A steering servo hangs by this cover, which closes the gear room. From the middle of the case's underside (x towards the output, z up), it meets the deck at z 14.3, located by a 2.02 mm hole at (−11, −7.7) and slot at (2.5, 7.7). It holds gear pins, 2 mm at (−11.4, 0) and (−5.4, 3.7) up to 26.1 and 2.5 mm at (0.3, −2.8) up to 25.3. A 10 × 3 mm bearing at (10.5, 0), from 23.5 to 26.5, takes 210 N; the horn's hub turns above 28.1. A 2 mm stop pin, top at 22, 5.7 mm from that axis, must be caught at ±90° from x with 139 N. The car has a 41 × 21.5 mm opening and 5.6 mm grommets with 1 mm flanges on 49.5 × 10 mm. Four 2 mm screws rise to 19.15 at (±18, ±8.2), and a 0.15 mm label is let into the roof. Seats hold 0.04 mm in place and ±0.01 mm in size; 20,000 a year, moulded without slides.

The mould parts at the lugs' underside, and the walls draft 0.6° both ways from there, so it opens straight. PBT-GF30 keeps the pin centres in damp air. Seats and pegs are moulded with stock and milled in one set-up to reach 0.04 mm.

The roof is at 26.5 mm, level with the top of the bearing. A collar 13 mm across and 1.1 mm high therefore closes over the bearing, and a round turret carries it where the roof slopes away. Two pin seats end 0.2 mm below the roof, so 0.5 mm bumps over them bring the cover there to 0.7 mm.

Each stop is a block hollowed to fit the pin and tied to the side wall by two 0.9 mm ribs, which take the 139 N into the wall. The lugs are 2.5 mm thick with 0.8 mm coves at their roots, where they bend most. Their grommet slots are open to the ends.

The part in CadQuery (millimetres):

```python
"""Gear cover."""

import cadquery as cq
from math import acos, atan2, copysign, cos, degrees, dist, radians, sin, sqrt, tan

CASE_L, CASE_W, CASE_H = 40.5, 21, 26.5
CORNER_R = 1.3
WALL, INSIDE_R = 1.2, 0.3
DRAFT = 0.6
HIGH_SEAM = 14.3
SCREW_X, SCREW_Y = 18, 8.2
SCREW_PILOT = 1.8
SCREW_PILOT_TOP = 20.8
SCREW_BOSS_R = 2
PEGS = [(-11, -7.7), (2.5, 7.7)]  # they dowel the gear cover to the deck, in a hole and a slot
PEG_D = 2
PEG_L = 1.2
PEG_POST_D = 2.4
FAR_SHOULDER_Z, FAR_SLOPE_FOOT, FAR_SLOPE_TOP = 23.3, -16.7, -14
NEAR_SHOULDER_Z, NEAR_SLOPE_FOOT = 22.2, 14.9
EDGE_R = 0.4
LUG_SPAN, LUG_Z, LUG_T, LUG_CORNER_R, LUG_COVE_R = 54.4, 16.4, 2.5, 1, 0.8
MOUNT_X, MOUNT_Y, MOUNT_D, MOUNT_THROAT = 49.5, 10, 5.6, 3.3  # standard servo bay, for grommets
RIB_W, RIB_H, RIB_TIP_H = 1.9, 0.6, 0.3
TURRET_R, TURRET_DRAFT, TURRET_EDGE_R = 7.8, 3, 0.6
COLLAR_D, COLLAR_H = 13, 1.1
FAR_BUMP_D, SIDE_BUMP_D, BUMP_H, BUMP_EDGE_R = 4, 3.4, 0.5, 0.25
FOOT_R = 0.4  # the blend round collar and turret
LABEL_X, LABEL_Y, LABEL_STEP_Y = (-13.3, 10), (-9.4, 1.2), -2.9
LABEL_CORNER_R = 0.6
LABEL_MARGIN, LABEL_T, LABEL_PLAY = 0.9, 0.15, 0.1
TURRET_ROOM_R, SHAFT_HOLE_D = 6.9, 7.8
SEAT_WALL = 0.9  # round each gear pin
STOP_X, STOP_Y, STOP_Z = (-4.1, -0.4), (5.25, 7.1), 19.7  # each stop block, from the output's axis
STOP_RIB_T, STOP_SEAT_PLAY = 0.9, 0.07


class Gear:
    def __init__(self, module, teeth, z, width):
        self.pitch_r = module * teeth / 2
        self.top = z + width  # z is the underside of the teeth


FINE, COARSE = 0.3, 0.4  # modules
PIN_D, CENTRE_PIN_D = 2, 2.5  # the centre pin carries the last mesh, 99 N when a stop takes 139 N
WHEEL_1 = Gear(FINE, 30, 15.2, 1)
PINION_1 = Gear(FINE, 12, WHEEL_1.top, 3.2)
WHEEL_2 = Gear(FINE, 35, 17.9, 1.2)
HAT_Z = 19.4
HAT_T = 1.1
PINION_2 = Gear(FINE, 13, HAT_Z + HAT_T, 3.2)
PINION_3 = Gear(FINE, 19, 19.45, 2.65)
WHEEL_3 = Gear(FINE, 34, PINION_3.top, 1.5)
PINION_4 = Gear(COARSE, 13, 15.1, 4.6)
WHEEL_4 = Gear(FINE, 39, PINION_4.top, 2.1)
OUTPUT_WHEEL = Gear(COARSE, 40, 15.3, 4)
STUB_PROUD = 0.1
END_PLAY = 0.2
LEAD_IN = 0.3
MOUTH_FLARE = 0.15
PIN_LEAD_IN = 0.15
OUTPUT = (10.5, 0)
FAR = (-11.4, 0)
SIDE_ANGLE = 32


def polar(centre, radius, angle):
    return centre[0] + radius * cos(radians(angle)), centre[1] + radius * sin(radians(angle))


def bearing_to(a, b):
    return degrees(atan2(b[1] - a[1], b[0] - a[0]))


def centre_pin_place():
    """Where gear 4 meshes with both gear 3 and the output gear."""
    to_gear_4, to_output = PINION_3.pitch_r + WHEEL_4.pitch_r, dist(SIDE, OUTPUT)
    last = PINION_4.pitch_r + OUTPUT_WHEEL.pitch_r
    corner = degrees(acos((to_gear_4**2 + to_output**2 - last**2) / (2 * to_gear_4 * to_output)))
    return polar(SIDE, to_gear_4, bearing_to(SIDE, OUTPUT) - corner)


SIDE = polar(FAR, PINION_1.pitch_r + WHEEL_2.pitch_r, SIDE_ANGLE)
CENTRE = centre_pin_place()
PIN_TOP, CENTRE_PIN_TOP = 26.1, 25.3
PIN_SLIP = 0.01
UPPER_BEARING, UPPER_BEARING_Z = (6, 10, 3), 23.5  # MR106
UPPER_BEARING_TOP = UPPER_BEARING_Z + UPPER_BEARING[2]
BEARING_PRESS = 0.03
SHOULDER_Z = UPPER_BEARING_Z - END_PLAY
STOP_PIN_D = 2
STOP_PIN_R = 5.7
SCREWS = [(sx * SCREW_X, sy * SCREW_Y) for sx in (-1, 1) for sy in (-1, 1)]


def drafted_block(place, length, width, z_from, z_to, angle=DRAFT, radius=0):
    """A block sized at z_from. It narrows towards z_to; with a negative angle it widens."""
    height = abs(z_to - z_from)
    if angle < 0:
        grow = height * tan(radians(-angle))
        wide_r = radius + grow if radius else 0
        return drafted_block(place, length + 2 * grow, width + 2 * grow, z_to, z_from, -angle, wide_r)
    plan = cq.Sketch().rect(length, width)
    if radius:
        plan = plan.vertices().fillet(radius)
    block = cq.Workplane("XY").placeSketch(plan).extrude(height, taper=angle)
    if z_to < z_from:
        block = block.mirror("XY")
    return block.translate((*place, z_from))


def drafted_disc(place, d, z_from, z_to, angle=DRAFT):
    """A disc of diameter d at z_from. It narrows upwards to z_to; with a negative angle it widens."""
    height = z_to - z_from
    top_r = d / 2 - height * tan(radians(angle))
    return cq.Workplane(obj=cq.Solid.makeCone(d / 2, top_r, height, cq.Vector(*place, z_from)))


def strip(x0, x1, y0, y1):
    """Place, length and width of a rectangle between these limits."""
    return ((x0 + x1) / 2, (y0 + y1) / 2), abs(x1 - x0), abs(y1 - y0)


def turned(place, corners):
    """A round piece from the (diameter, height) corners of its section."""
    return (
        cq.Workplane("XZ", origin=(*place, 0))
        .polyline([(d / 2, z) for d, z in corners])
        .close()
        .revolve(360, (0, 0, 0), (0, 1, 0))
    )


def cover_side(inset):
    """What lies above the cover's side outline; with an inset, above its ceiling."""
    lean = inset * tan(radians(22.5))
    end, sky = CASE_L / 2 + 2, CASE_H + 5
    return (
        cq.Workplane("XZ")
        .polyline(
            [
                (-end, FAR_SHOULDER_Z - inset),
                (FAR_SLOPE_FOOT + lean, FAR_SHOULDER_Z - inset),
                (FAR_SLOPE_TOP + lean, CASE_H - inset),
                (OUTPUT[0] - lean, CASE_H - inset),
                (NEAR_SLOPE_FOOT - lean, NEAR_SHOULDER_Z - inset),
                (end, NEAR_SHOULDER_Z - inset),
                (end, sky),
                (-end, sky),
            ]
        )
        .close()
        .extrude(CASE_W, both=True)
    )


def label_recess():
    """The label keeps clear of the far bump and the collar; its recess has some play all round."""
    x0, x1 = LABEL_X[0] - LABEL_PLAY, LABEL_X[1] + LABEL_PLAY
    y0, y1 = LABEL_Y[0] - LABEL_PLAY, LABEL_Y[1] + LABEL_PLAY
    step_y = LABEL_STEP_Y + LABEL_PLAY
    bump_r = FAR_BUMP_D / 2 + LABEL_MARGIN - LABEL_PLAY
    collar_r = COLLAR_D / 2 + LABEL_MARGIN - LABEL_PLAY
    return (
        cq.Workplane("XY", origin=(0, 0, CASE_H - LABEL_T))
        .moveTo(x0, y0)
        .lineTo(x1, y0)
        .lineTo(x1, -sqrt(collar_r**2 - (OUTPUT[0] - x1) ** 2))
        .threePointArc(polar(OUTPUT, collar_r, 225), (OUTPUT[0] - sqrt(collar_r**2 - y1**2), y1))
        .lineTo(FAR[0] + sqrt(bump_r**2 - y1**2), y1)
        .threePointArc(polar(FAR, bump_r, -45), (FAR[0], step_y))
        .lineTo(x0, step_y)
        .close()
        .extrude(LABEL_T)
        .edges("|Z")
        .filter(lambda e: abs(e.Center().x - FAR[0]) > 0.1)
        .fillet(LABEL_CORNER_R + LABEL_PLAY)
    )


COVER_SEATS = (  # place, diameter, mouth, floor
    (FAR, PIN_D + PIN_SLIP, PINION_2.top + END_PLAY, PIN_TOP + END_PLAY),
    (SIDE, PIN_D + PIN_SLIP, WHEEL_3.top + STUB_PROUD + END_PLAY, PIN_TOP + END_PLAY),
    (CENTRE, CENTRE_PIN_D + PIN_SLIP, WHEEL_4.top + STUB_PROUD + END_PLAY, CENTRE_PIN_TOP + END_PLAY),
)
COVER_POCKET = (OUTPUT, UPPER_BEARING[1] - BEARING_PRESS, SHOULDER_Z, UPPER_BEARING_TOP)


def seat_room(place, d, mouth, floor, lead_in=PIN_LEAD_IN):
    """A flat-bottomed seat with a flared mouth"""
    flare = d + 2 * min(lead_in, MOUTH_FLARE)
    return turned(place, [(0, mouth), (flare, mouth), (d, mouth + lead_in), (d, floor), (0, floor)])


def blended_boss(place, d, height, edge_r, foot_r):
    """A low round boss on the cover's top, with a rounded edge and a blend at its foot."""
    foot, top, sunk = d / 2, d / 2 - height * tan(radians(TURRET_DRAFT)), CASE_H - LABEL_T
    half = (
        cq.Sketch()
        .polygon(
            [
                (0, sunk),
                (foot + foot_r, sunk),
                (foot + foot_r, CASE_H),
                (foot, CASE_H),
                (top, CASE_H + height),
                (0, CASE_H + height),
                (0, sunk),
            ]
        )
        .vertices(cq.selectors.NearestToPointSelector((top, CASE_H + height, 0)))
        .fillet(edge_r)
        .reset()
        .vertices(cq.selectors.NearestToPointSelector((foot, CASE_H, 0)))
        .fillet(foot_r)
        .reset()
    )
    return cq.Workplane("XZ", origin=(*place, 0)).placeSketch(half).revolve(360, (0, 0, 0), (0, 1, 0))


def lug_rib():
    """The low wedge on the lug at the output's end; it runs into the wall with a cove."""
    root, tip, lug_top = CASE_L / 2 - 0.1, LUG_SPAN / 2 - 0.1, LUG_Z + LUG_T
    sunk, crest = LUG_Z + 1, lug_top + RIB_H + 2 * LUG_COVE_R
    side = (
        cq.Sketch()
        .polygon(
            [
                (root - 0.5, sunk),
                (tip, sunk),
                (tip, lug_top + RIB_TIP_H),
                (root, lug_top + RIB_H),
                (root, crest),
                (root - 0.5, crest),
                (root - 0.5, sunk),
            ]
        )
        .vertices(cq.selectors.NearestToPointSelector((root, lug_top + RIB_H, 0)))
        .fillet(LUG_COVE_R)
        .reset()
        .vertices(cq.selectors.NearestToPointSelector((tip, lug_top + RIB_TIP_H, 0)))
        .fillet(RIB_TIP_H)
        .reset()
    )
    return cq.Workplane("XZ").placeSketch(side).extrude(RIB_W / 2, both=True)


def cover_skin():
    """The gear cover's outside, drafted both ways from the lugs' underside."""
    lug_top = LUG_Z + LUG_T
    case = ((0, 0), CASE_L, CASE_W + 0.04)  # the sides are trimmed to size with the lugs
    skin = (
        drafted_block(*case, LUG_Z, CASE_H, radius=CORNER_R)
        .union(drafted_block(*case, LUG_Z, HIGH_SEAM, radius=CORNER_R))
        .cut(cover_side(0))
    )
    skin = (
        skin.edges()
        .filter(lambda e: e.BoundingBox().zmin > NEAR_SHOULDER_Z - 0.01)
        .filter(lambda e: abs(e.Center().y) > 1 or abs(e.Center().x) > CASE_L / 2 - 1)
        .fillet(EDGE_R)
    )
    # lugs: a plate with coves at its root, trimmed flush with the sides
    plate = cq.Workplane("XY", origin=(0, 0, LUG_Z)).box(
        2 * LUG_SPAN, 2 * CASE_W, LUG_T, centered=(True, True, False)
    )
    skin = (
        skin.union(plate)
        .edges()
        .filter(lambda e: LUG_Z - 0.01 < e.Center().z < lug_top + 0.01 and e.BoundingBox().zlen < 0.01)
        .filter(lambda e: abs(e.Center().x) < CASE_L and abs(e.Center().y) < CASE_W - 1)
        .fillet(LUG_COVE_R)
    )
    outline = ((0, 0), LUG_SPAN, CASE_W)
    skin = skin.intersect(
        drafted_block(*outline, LUG_Z, CASE_H + 1, radius=LUG_CORNER_R).union(
            drafted_block(*outline, LUG_Z, 0, radius=LUG_CORNER_R)
        )
    )
    # turret, collar, and the bumps over the pin seats
    turret = drafted_disc(OUTPUT, 2 * TURRET_R, NEAR_SHOULDER_Z - 0.1, CASE_H, TURRET_DRAFT)
    skin = (
        skin.union(turret.faces(">Z").edges().fillet(TURRET_EDGE_R))
        .edges()
        .filter(lambda e: e.geomType() != "LINE" and dist(e.Center().toTuple()[:2], OUTPUT) < TURRET_R)
        .filter(lambda e: e.BoundingBox().zmin < NEAR_SHOULDER_Z + 0.01)
        .fillet(FOOT_R)
    )
    skin = skin.union(blended_boss(OUTPUT, COLLAR_D, COLLAR_H, EDGE_R, FOOT_R))
    for place, d in ((FAR, FAR_BUMP_D), (SIDE, SIDE_BUMP_D)):
        skin = skin.union(blended_boss(place, d, BUMP_H, BUMP_EDGE_R, BUMP_EDGE_R))
    skin = skin.cut(label_recess())
    # lug ribs and mounting slots
    rib = lug_rib()
    skin = skin.union(rib).union(rib.rotate((0, 0, 0), (0, 0, 1), 180))
    low, high = LUG_Z - LUG_COVE_R, lug_top + RIB_H
    for sx in (-1, 1):
        for sy in (-1, 1):
            hole, throat = (sx * MOUNT_X / 2, sy * MOUNT_Y / 2), (sx * LUG_SPAN / 2, sy * MOUNT_Y / 2)
            skin = skin.cut(drafted_disc(hole, MOUNT_D, low, high, -DRAFT))
            skin = skin.cut(drafted_block(throat, LUG_SPAN - MOUNT_X, MOUNT_THROAT, low, high, -DRAFT))
    return skin


def stop_blocks():
    """On each side a buttress that cups the pin, tied to the wall by two ribs."""
    (back, front), (inner, outer) = STOP_X, STOP_Y
    stops = drafted_block(*strip(back, front, inner, outer), STOP_Z, CASE_H, -DRAFT)
    for x in (back, -STOP_PIN_D / 2 - STOP_RIB_T):
        stops = stops.union(drafted_block(*strip(x, x + STOP_RIB_T, inner, CASE_W / 2), STOP_Z, CASE_H, -DRAFT))
    stops = stops.cut(drafted_disc((0, STOP_PIN_R), STOP_PIN_D + STOP_SEAT_PLAY, STOP_Z, CASE_H))
    return stops.union(stops.mirror("XZ")).translate((*OUTPUT, 0))


def cover_room():
    """The gear room, with its bosses and stop blocks"""
    pocket_r = UPPER_BEARING[1] / 2
    room = drafted_block((0, 0), CASE_L - 2 * WALL, CASE_W - 2 * WALL, HIGH_SEAM, CASE_H)
    reach = 4
    size = reach + 2 * SCREW_BOSS_R
    for x, y in SCREWS:  # the case's corners, each out to a radius round its screw
        corner = (x + copysign(reach / 2, x), y + copysign(reach / 2, y))
        room = room.cut(drafted_block(corner, size, size, HIGH_SEAM, CASE_H, -DRAFT, SCREW_BOSS_R))
    room = (
        room.cut(cover_side(WALL))
        .edges()
        .filter(lambda e: e.BoundingBox().zmin > NEAR_SHOULDER_Z - WALL - 0.01)
        .fillet(INSIDE_R)
    )
    room = room.cut(drafted_disc(OUTPUT, 2 * (pocket_r + WALL), SHOULDER_Z, CASE_H, -DRAFT))  # bearing boss
    room = room.union(drafted_disc(OUTPUT, 2 * TURRET_ROOM_R, OUTPUT_WHEEL.top, SHOULDER_Z))  # the stop pin's track
    room = room.cut(stop_blocks())
    for place, d, mouth, _ in COVER_SEATS:  # thrust bosses
        room = room.cut(drafted_disc(place, d + 2 * SEAT_WALL, mouth, CASE_H, -DRAFT))
    for x, y in PEGS:  # posts on the side walls
        web = strip(x - STOP_RIB_T / 2, x + STOP_RIB_T / 2, y, copysign(CASE_W / 2, y))
        post = drafted_disc((x, y), PEG_POST_D, HIGH_SEAM, CASE_H, -DRAFT)
        room = room.cut(post.union(drafted_block(*web, HIGH_SEAM, CASE_H, -DRAFT)))
    return room


peg_end = HIGH_SEAM - PEG_L
peg = [(0, HIGH_SEAM), (PEG_D, HIGH_SEAM), (PEG_D, peg_end + LEAD_IN), (PEG_D - 2 * LEAD_IN, peg_end), (0, peg_end)]

cover = cover_skin().cut(cover_room())
cover = cover.cut(seat_room(*COVER_POCKET, LEAD_IN))  # for the upper bearing
cover = cover.cut(cq.Workplane("XY", origin=(*OUTPUT, SHOULDER_Z)).circle(SHAFT_HOLE_D / 2).extrude(CASE_H))
for pin_seat in COVER_SEATS:
    cover = cover.cut(seat_room(*pin_seat))
for place in PEGS:
    cover = cover.union(turned(place, peg))
for place in SCREWS:  # pilots for the case screws
    cover = cover.cut(drafted_disc(place, SCREW_PILOT, HIGH_SEAM, SCREW_PILOT_TOP))

result = cover
```
